A serving robot's chassis has two aluminium floors: a 6.35 mm bottom plate, and a 4.76 mm deck that carries the body, arms and tray. Four of these pieces hold the deck up.

Requirements:
- The deck's underside sits 176 mm above the plate's top, parallel to it.
- The pieces stand at the corners of a 250 mm square. Both floors have a 9 mm hole at each corner, reached from below the plate and from above the deck.
- A guest leaning on the tray puts 150 N m of forward moment into the deck.
- The deck comes off for major repairs, so the joints must survive being undone.
- Both floors are 5052-H32, which yields at about 190 MPa.
- 240 pieces a year, all alike.

Leaning gives 150 N m / 0.25 m, shared by two posts: 300 N each, in push or pull. Any bar would carry that. The screws decide the diameter.

An M8 pulled to about 12 kN presses the post's end into the soft floor around a 9 mm hole. On 19.05 mm bar with a 0.5 mm chamfer, 192 mm² of face remain, so the pressure is 62 MPa. A 12.7 mm post would leave 44 mm² and 273 MPa, and the floor would dent and the screw go slack.

So it is a length of 6061-T6 round bar, faced to 176 mm in the lathe, which also squares the ends. Each end has an M8 thread 18 mm deep, and the screws reach more than 13 mm into it, so the aluminium threads stand repeated use. Both ends are alike, and it can't be fitted the wrong way up.

The model, in build123d:

```python
"""Deck post."""

from build123d import *

CORE = {3: 2.5, 4: 3.3, 5: 4.2, 6: 5, 8: 6.8, 10: 8.5}
RUN_OUT = 3  # a blind hole is drilled this far past its thread
POST_L = 176
DECK_POST_D = 19.05
POST_THREAD = 18
UP = (Align.CENTER, Align.CENTER, Align.MIN)


def bore(part, d, places, depth=None, mode=Mode.SUBTRACT):
    """Holes along z at those places: through the piece, or down to a depth."""
    tool = Solid.make_cylinder(d / 2, depth or 400, Plane.XY.offset(-(depth or 200)))
    part._add_to_context(*[(p if isinstance(p, Location) else Pos(*p)) * tool for p in places], mode=mode)


def blind_thread(part, d, depth, places):
    bore(part, d, places, depth)
    bore(part, CORE[d], places, depth + RUN_OUT)


FLIP = Rot(0, 180, 0)
d = DECK_POST_D
length = POST_L
thread = 8
depth = POST_THREAD

with BuildPart() as post:
    Cylinder(d / 2, length, align=UP)
    chamfer(post.edges().filter_by(GeomType.CIRCLE), 0.5)
    blind_thread(post, thread, depth, [Pos(0, 0, length), FLIP])

result = post.part
```
